- Joins a console arm to its fixed post, so that the arm lifts off for transport but neither turns nor rises in use.
- Datum: the post's top end, on the axis.
- Below: a square post, 50 mm outside and 42 mm inside, free for 62 mm down. An M8 screw, 16 mm long, comes through its 4 mm wall, 30 mm below the top.
- Above: a steel arm tube, 45 mm outside with a 2 mm wall, whose lower end is 47 mm above the post.
- Bending: up to 88 N m from the weight of the console and a leaning hand.
- Twist: 60 N m if someone pushes the keyboard shelf sideways.
- Quantity: 120 a year, used indoors.

Everything here is round, so it is turned from S235 bar, a steel that welds readily to the arm.

The spigot is 41.6 mm in diameter, 0.2 mm clear all round in a 42 mm mouth, and 60 mm long. Over that length 88 N m becomes a pair of forces of about 1.5 kN. The bending stress is 88,000 / 6,900 mm³ = 13 MPa. A 1 mm chamfer leads it in. Welded tube can't be trusted to let it in as it comes: with its side 0.5 mm under and its wall 10% over it is 49.5 - 8.8 = 40.7 mm inside, 0.9 mm too narrow, and its seam stands in further. So the post's designer is asked to bore the post's mouth to 42 mm, 62 mm deep, and the spigot is sized for that bore.

The collar is as wide as the post, 50 mm, and sits on its end. It is 47 mm high and leaves a ledge round the 45 mm arm tube for the weld. A 16 mm bore runs through.

One M8 thread, 30 mm down, locks the arm. If friction fails, 60 N m at 20.8 mm radius is 2.9 kN, or 88 MPa in the screw's core. The screw ends 1 mm short of the bore. The thread and the spigot are masked before powder coating, since 0.1 mm of coat on both spigot and post would fill the gap.

The model, in CadQuery:

```python
"""Console pivot."""

import cadquery as cq

CONSOLE_TUBE = 50
CONSOLE_WALL = 4
CONSOLE_ZS = (628, 870)
CONSOLE_LOCK_Z = 840
COLLAR_H = 47
SPIGOT_L = 60

SPIGOT_D, PIVOT_BORE = CONSOLE_TUBE - 2 * CONSOLE_WALL - 0.4, 16  # the spigot suits a post whose mouth is bored to 42

r, collar, bore = SPIGOT_D / 2, CONSOLE_TUBE / 2, PIVOT_BORE / 2
pivot = (
    cq.Workplane("XZ")
    .polyline([
        (bore, -SPIGOT_L),
        (r - 1, -SPIGOT_L),
        (r, 1 - SPIGOT_L),
        (r, 0),
        (collar, 0),
        (collar, COLLAR_H - 1),
        (collar - 1, COLLAR_H),
        (bore, COLLAR_H),
    ])
    .close()
    .revolve(360, (0, 0), (0, 1))
)

# one screw keeps the arm from turning or lifting
lock_hole = (
    cq.Workplane("XZ")
    .center(0, CONSOLE_LOCK_Z - CONSOLE_ZS[1])
    .circle(8 / 2)
    .extrude(-collar)
)
pivot = pivot.cut(lock_hole)

result = pivot
```
